- Stiffens the floor of a tool drawer from below, across the drawer at the middle of its depth.
- The floor is 0.76 mm steel, 512 mm wide between the outer faces of the folded sides, 370 mm deep.
- Load: 25 kg of tools, 245 N, spread over the floor. Take it all on this part.
- Datum: underside of the floor. The top of the next drawer passes 11.9 mm below it and must never be touched. Under the lowest drawer it is the cabinet's bottom rail, 11 mm below the datum, and the same holds for it.
- Near the rear edge a lock hook occupies the last 50 mm of the floor's depth.
- It is attached before the drawer is powder-coated.
- 7,500 a year, five to a cabinet, so the cost of each counts.

There are 11 mm under the floor of the lowest drawer for the part and the sag together, and 11.9 mm under the others. I use a hat section 7 mm high, which leaves 4 mm and 4.9 mm. Its web is 36 mm wide, and a 15 mm lap on each side is spot-welded to the floor, so that floor and rib bend as one closed section.

With all 245 N spread along it, the moment is 245 x 512 / 8 = 15.7 N m. The section modulus is about 187 mm³, which gives 84 MPa. The sag works out at about 2 mm, so nearly 2 mm remain to the bottom rail and nearly 3 mm to a drawer below.

The material is 0.76 mm DC01, the same as the floor, which makes the welds simple. The rib is 507 mm long and stops 2.5 mm short of each side, clear of the floor's bends. At 7,500 a year a progressive die would not pay for itself. The plain section with four bends and no holes suits a sheared blank and a simple hat die in the press brake, which forms all four bends in one stroke.

The part in CadQuery (millimetres):

```python
"""Pan rib. It keeps a loaded floor from sagging onto the drawer below.

The origin is the middle of the web's underside; the laps meet the underside of the floor at z = 7.
"""

import cadquery as cq

THIN = 0.76
SHEET = 0.91
BEND_R = 1
RELIEF = 2.5  # the rib stops this far short of each side of the drawer
LAP = 15
WIDTH = 660
POST = 60
STIFFENER_W = 36
SIDE_X = WIDTH / 2
WALL_X = SIDE_X - POST - SHEET
RIB_H = 7
SLIDE_T = 13.1
PAN_X = WALL_X - SLIDE_T


def both_sides(points):
    """A half section and its mirror image."""
    return points + [(-u, v) for u, v in reversed(points)]


length = 2 * (PAN_X - RELIEF)
height = RIB_H
t = THIN

half = STIFFENER_W / 2

section = both_sides(
    [
        (half + t, 0),
        (half + t, height - t),
        (half + LAP, height - t),
        (half + LAP, height),
        (half, height),
        (half, t),
    ]
)

result = (
    cq.Workplane("YZ")
    .polyline(section)
    .close()
    .extrude(length / 2, both=True)
    # insides of the bends
    .edges("|X")
    .filter(lambda e: abs(e.Center().y) < half + LAP / 2 and t / 2 < e.Center().z < height - t / 2)
    .fillet(BEND_R)
    # outsides of the bends
    .edges("|X")
    .filter(lambda e: abs(e.Center().y) < half + LAP / 2 and not t / 2 < e.Center().z < height - t / 2)
    .fillet(BEND_R + t)
)
```
